Each track frame of a 359 kg mower rocks on a pivot at the side of the tub. This part is that pivot, at the end of a cross tube that runs through the tub.

All lengths run outward from the tub's outer face, in mm.
- Cross tube: 40 outside, 5 wall, ending at −20.
- Tub wall: 4 thick, hole 40.3.
- Track frame: two plain bushes of bore 30; their flange faces lie at 4 and 74.
- The frame is kept on by an M12 bolt and a washer 44 across and 4 thick. It must rock freely by 5 degrees each way.
- Load: 1.8 kN upward at 110, together with a side knock of 5 kN, 113 below the axis.
- Mud and water reach it.
- 600 a year, two to a machine.

The knock decides the material. At the journal's root, 1,761 N × 106 mm + 5,000 N × 113 mm gives 752 N m. On a 29.95 mm journal that is 285 MPa, so the stub is turned from S355, which yields at about 345. The bushes fix the diameter, so the margin stays thin.

From the inside out:
- A 28.8 mm spigot, 15 long, enters the tube and backs the weld's root, with 0.6 mm of room all round in a bore of 30. Where the tube's wall is 10% over, the bore is only 29, and a spigot of 29.7 would not enter. The spigot is too loose to centre the stub, so V-blocks hold stub and tube in line by their outsides for welding. The tube must still be cold drawn: a hot-finished one can come 0.5 mm over its 40, and would not pass the tub's 40.3 hole.
- A 4 mm bevel lets the butt weld reach through the tube's 5 mm wall.
- A 40 mm body, flush with the tube, passes through the tub wall and ends at 4 as the inner thrust face.
- The journal ends at 74.3. The washer therefore seats on the stub and leaves the frame 0.3 mm of play.

The M12 thread is 25 deep in the outer end, far from the loaded root. The journal is masked when the chassis is painted. That leaves bare steel where mud and water reach it, and the stub has no seal. Before the frame goes on, the journal must be coated with waterproof grease and the space between the bushes filled with it. The grease must be renewed at service, or rust can stop the rocking. For this a 4 mm hole crosses the journal at 46.3, and joins the foot of the bolt's hole to the space between the bushes. The bolt's designer is asked for an M12 x 25 bolt drilled 4 mm through, with an M6 grease nipple in its head. Fresh grease then goes in with the frame in place, and leaves past the bushes.

The journal can spare this hole. The bushes are 20 long, so their middles lie at 14 and 64, and the outer one carries (1,761 N × 96 mm + 5,000 N × 113 mm) / 50 mm = 14.7 kN. At the hole that gives 260 N m, or 101 MPa. Even three times as much at the hole's edge, 303 MPa, is below yield.

The part in FreeCAD (millimetres):

```python
"""Pivot stub. Butt welded to the tube all round, through its whole wall, and dressed flush before the axle goes into the tub. The spigot backs the root."""

import FreeCAD as App
import Part
from FreeCAD import Vector

TUBE_GAP = 1.2  # a raw tube's bore, over what is welded into it
ROCKER_BOSS_L = 62
ROCKER_BUSH = (30, 38, 20, 46, 4)  # ISO 2795: bore, outside, length, flange, its thickness
BEAM_W = 40
BEAM_Y = 295
FRAME_Y = BEAM_Y + BEAM_W / 2
BODY_Y = 245
PIVOT_TUBE_D, PIVOT_TUBE_WALL = 40, 5
PIVOT_INSET, PIVOT_SPIGOT, PIVOT_BEVEL = 20, 15, 4  # each stub's body passes the tub's wall and meets the tube this far inside
GREASE_HOLE, GREASE_DEPTH = 4, 28  # from the foot of the bolt's hole to the space between the bushes; depth from the outer end

ROCKER_END = FRAME_Y + ROCKER_BUSH[4] + 0.3

collar, end = FRAME_Y - ROCKER_BOSS_L - ROCKER_BUSH[4] - BODY_Y, ROCKER_END - BODY_Y
start = -PIVOT_INSET - PIVOT_SPIGOT
edge = 0.5  # chamfer of the outer corners

spigot_r = (PIVOT_TUBE_D - 2 * PIVOT_TUBE_WALL - TUBE_GAP) / 2
body_r = PIVOT_TUBE_D / 2
axle_r = (ROCKER_BUSH[0] - 0.05) / 2
bolt_r = 12 / 2

# Half section of the turned piece: radius, z
section = [
    (0, start),
    (spigot_r - edge, start),
    (spigot_r, start + edge),
    (spigot_r, -PIVOT_INSET),
    (body_r - PIVOT_BEVEL, -PIVOT_INSET),
    (body_r, -PIVOT_INSET + PIVOT_BEVEL),
    (body_r, collar - edge),
    (body_r - edge, collar),
    (axle_r, collar),
    (axle_r, end - edge),
    (axle_r - edge, end),
    (bolt_r + edge, end),
    (bolt_r, end - edge),
    (bolt_r, end - 32),
    (0, end - 32),
]
points = [Vector(r, 0, z) for r, z in section]
profile = Part.Face(Part.makePolygon(points + points[:1]))
stub = profile.revolve(Vector(0, 0, 0), Vector(0, 0, 1), 360)

# Grease hole, across both walls
reach = ROCKER_BUSH[0]
grease = Part.makeCylinder(GREASE_HOLE / 2, 2 * reach, Vector(-reach, 0, end - GREASE_DEPTH), Vector(1, 0, 0))

result = stub.cut(grease)
Part.show(result)
```
